- 1,200 a year, four to each tracked carrier.
- Job: the fixed stop against which a threaded rod pushes an idler axle rearward to tighten a rubber track.
- It stands on the face of an upright steel plate. Datum: that face, at the height of the idler axle.
- The M12 rod runs parallel to the plate, 13 mm off its face, and passes through the part.
- A lock nut, 18 mm across flats, bears on the part's rear face, 91 mm ahead of the idler's normal place. It must turn freely.
- Load: 1.9 kN forward through the nut, at peak track pull.
- Room: the idler axle ends 43 mm off the plate; a folded lip lies 43 mm above the rod.
- Mud and water reach it.

A flat lug, laser-cut from 8 mm S235 and welded on edge to the plate, is enough: the load is small and its lever short. 1.9 kN x 13 mm gives 25 N m at the weld. A section 40 mm high and 8 thick sees 58 MPa there.

The lug stands out 32 mm, inside the axle's 43. The rod has a 13 mm clearance hole, 13 mm from the plate, with 12.5 mm of steel beyond it. The lock nut's corners pass the plate with 2.6 mm to spare. That is less than a 4 mm fillet takes up, so the weld must keep out of the nut's way: full height on the front face, but only the top and bottom 12 mm on the rear face, with the middle 16 mm left bare. The 25 N m, over the lug's 8 mm, then pulls with 3.1 kN on 67 mm² of rear weld, or 46 MPa. The two outer corners are rounded to 4 mm. There is no thread in the lug, because the nut does the adjusting.

The model, in build123d:

```python
"""Tension lug, drawn lying flat: the plate's face is x = 0, the rod's height is y = 0, and Z runs along the rod."""

from functools import cache
from build123d import *

CLEAR = {3: 3.4, 4: 4.5, 5: 5.5, 6: 6.6, 8: 9, 10: 11, 12: 13, 16: 16.5, 20: 20.5}  # clearance holes
LUG_T = 8
TENSION_LUG_H = 40
TENSION_LUG_W = 32
BLOCK_T = 20


def outline(points):
    """A face through corners (a, b), or (a, b, radius) where the corner is rounded."""
    with BuildSketch() as sketch:
        with BuildLine():
            Polyline(*[p[:2] for p in points], close=True)
        make_face()
        for p in points:
            if len(p) > 2:
                fillet(sketch.vertices().sort_by_distance((p[0], p[1], 0))[0], p[2])
    face = sketch.face()
    return face if face.normal_at().Z > 0 else -face


WASHER_T = {3: 0.5, 6: 1.6, 8: 1.6, 16: 3, 20: 3}
ROD_OFF = WASHER_T[20] + BLOCK_T / 2  # the tension rod's axis, off the plate


@cache
def make_tension_lug():
    with BuildPart() as lug:
        with BuildSketch():
            add(outline([(0, -TENSION_LUG_H / 2), (TENSION_LUG_W, -TENSION_LUG_H / 2, 4), (TENSION_LUG_W, TENSION_LUG_H / 2, 4), (0, TENSION_LUG_H / 2)]))
            with Locations((ROD_OFF, 0)):
                Circle(CLEAR[12] / 2, mode=Mode.SUBTRACT)
        extrude(amount=LUG_T)
    return lug.part


result = make_tension_lug()
```
